This is the small gear on the waist motor of a robot arm. It drives a larger spur gear beside it, in grease.

All distances run down from the motor's mounting face, on the motor's axis. The shaft is 22 in diameter and 55 long, with an M6 thread 18 deep in its end. Its key is 6 wide, rises 2.5 over the shaft and lies from 11 to 47. The motor's centring spigot takes up the first 6 mm.

The mating gear has 73 teeth of module 2, 20° pressure angle, and lies from 74 to 90. The axes are 92 mm apart. Motor and gear are lowered together through a 46 mm bore that ends at 66, into a 50 mm pocket whose floor is at 94.

Torque is 4.8 N m steady and 14.4 at most, in both directions, at up to 3,000 rpm. Make 300 a year.

A 92 mm centre distance at module 2 leaves 2 x 92 / 2 - 73 = 19 teeth. The tip circle is 42, which passes the 46 bore. The teeth are 20 wide and overlap the mating gear by 2 at each end.

At 14.4 N m the tooth force is 14.4 / 0.019 = 758 N, or about 75 MPa of bending over the 16 mm in mesh. Strength is easy; wear at 3,000 rpm decides for 16MnCr5, hobbed and case-hardened at the teeth.

The gear lies beyond the shaft's end, so it carries a 38 mm sleeve that reaches back over the shaft. Between them a 30 mm neck, below the 33 root circle, lets the hob run out. The bore is ground after hardening. Its keyway is slotted into a relief groove 29 across. The key's round ends don't bear, so it sees 1,309 N over 30 x 2.5, about 17 MPa.

An M6 screw, sunk 7 mm into the toothed end, pulls the pinion onto the shaft. The part is 84 long and clears the spigot and the pocket's floor by 2 each.

The part in CadQuery (millimetres):

```python
"""Pinion, keyed to the waist motor. z = 0 is its toothed end, 92 below the motor's face, and +z runs up to the motor.
PINION_Z, SLEEVE_Z and MOTOR_1_Z are heights over the underside of the robot's base"""

import math
import cadquery as cq

LEAD_IN = 0.5
CLEARANCE = {3: 3.4, 4: 4.5, 5: 5.5, 6: 6.6, 8: 9, 10: 11, 12: 13.5, 16: 18}
COUNTERBORE = {3: 6.5, 4: 8, 5: 10, 6: 11, 8: 15, 10: 18, 16: 34}
KEYS = {8: (3, 1.2), 10: (3, 1.2), 14: (5, 2), 19: (6, 2.5), 22: (6, 2.5), 35: (3, 1.2), 38: (3, 1.2)}  # DIN 6885 A by shaft: width, rise over the shaft; 35 and 38 are thin hollow shafts, which take a small key
MODULE = 2
PINION_TEETH = 19
BACKLASH = 0.12
PINION_Z, PINION_W, PINION_NECK, SLEEVE_D, SLEEVE_Z = 234, 20, 30, 38, 268
MOTOR_1_Z = 326
MOTOR_1_SHAFT, MOTOR_1_SHAFT_L = 22, 55


def polar(r, angle):
    return r * math.cos(math.radians(angle)), r * math.sin(math.radians(angle))


def key_top(shaft):
    return shaft / 2 + KEYS[shaft][1]


def keyway_top(shaft):
    return key_top(shaft) + 0.3


def keyway(shaft, start, end):
    """In a hub on z, toward +x."""
    return cq.Workplane("XY", origin=(0, 0, start)).box(keyway_top(shaft), KEYS[shaft][0], end - start, centered=(False, True, False))


PINION_L, PINION_FLOOR = MOTOR_1_Z - 8 - PINION_Z, MOTOR_1_Z - MOTOR_1_SHAFT_L - PINION_Z


def flank(teeth, module, backlash):
    """Points of an involute flank from the root to the tip, as (radius, angle from the tooth's middle)."""
    pitch, pressure = module * teeth / 2, math.radians(20)
    base, root, tip = pitch * math.cos(pressure), pitch - 1.25 * module, pitch + module
    involute = lambda r: math.sqrt(max((r / base) ** 2 - 1, 0)) - math.acos(min(base / r, 1))
    half = (math.pi * module / 2 - backlash) / (2 * pitch) + involute(pitch)
    start = max(base, root)
    radii = [root] * (root < base) + [start + (tip - start) * k / 4 for k in range(5)]
    return [(r, math.degrees(half - involute(r))) for r in radii]


def gear_outline(teeth):
    side, step = flank(teeth, MODULE, BACKLASH), 360 / teeth
    outline = cq.Workplane("XY")
    for k in range(teeth):
        rising, falling = ([polar(r, k * step + way * a) for r, a in side] for way in (-1, 1))
        outline = outline.lineTo(*rising[0]) if k else outline.moveTo(*rising[0])
        outline = (
            outline.spline(rising[1:], includeCurrent=True)
            .lineTo(*falling[-1])
            .spline(falling[-2::-1], includeCurrent=True)
        )
    return outline.close()


KEY_AT, KEY_L = 11, {22: 36, 19: 20}  # from the motor's face to the key; the key's length by shaft
KEYWAY_Z, RELIEF_W, RELIEF_D = MOTOR_1_Z - KEY_AT - KEY_L[MOTOR_1_SHAFT] - 1 - PINION_Z, 5, 29  # the slotting tool runs out into a relief groove

sleeve = (
    cq.Workplane("XZ")
    .moveTo(0, PINION_W - 1)
    .lineTo(PINION_NECK / 2 + 1.2, PINION_W - 1)
    .lineTo(PINION_NECK / 2 + 1.2, PINION_W)
    .lineTo(PINION_NECK / 2 + 1, PINION_W)
    .tangentArcPoint((-1, 1))
    .lineTo(PINION_NECK / 2, SLEEVE_Z - PINION_Z - 4)
    .lineTo(SLEEVE_D / 2, SLEEVE_Z - PINION_Z)
    .lineTo(SLEEVE_D / 2, PINION_L)
    .lineTo(0, PINION_L)
    .close()
    .revolve(360, (0, 0, 0), (0, 1, 0))
)
relief = cq.Workplane("XY", origin=(0, 0, KEYWAY_Z - RELIEF_W)).circle(RELIEF_D / 2).extrude(RELIEF_W)

result = (
    gear_outline(PINION_TEETH)
    .extrude(PINION_W)
    .union(sleeve)
    .faces(">Z")
    .workplane(origin=(0, 0, PINION_L))
    .hole(MOTOR_1_SHAFT, PINION_L - PINION_FLOOR)
    .faces(">Z")
    .edges(cq.selectors.RadiusNthSelector(0))
    .chamfer(LEAD_IN)
    .faces("<Z")
    .workplane(origin=(0, 0, 0))
    .cboreHole(CLEARANCE[6], COUNTERBORE[6], 7)
    .cut(relief)
    .cut(keyway(MOTOR_1_SHAFT, KEYWAY_Z, PINION_L))
)
```
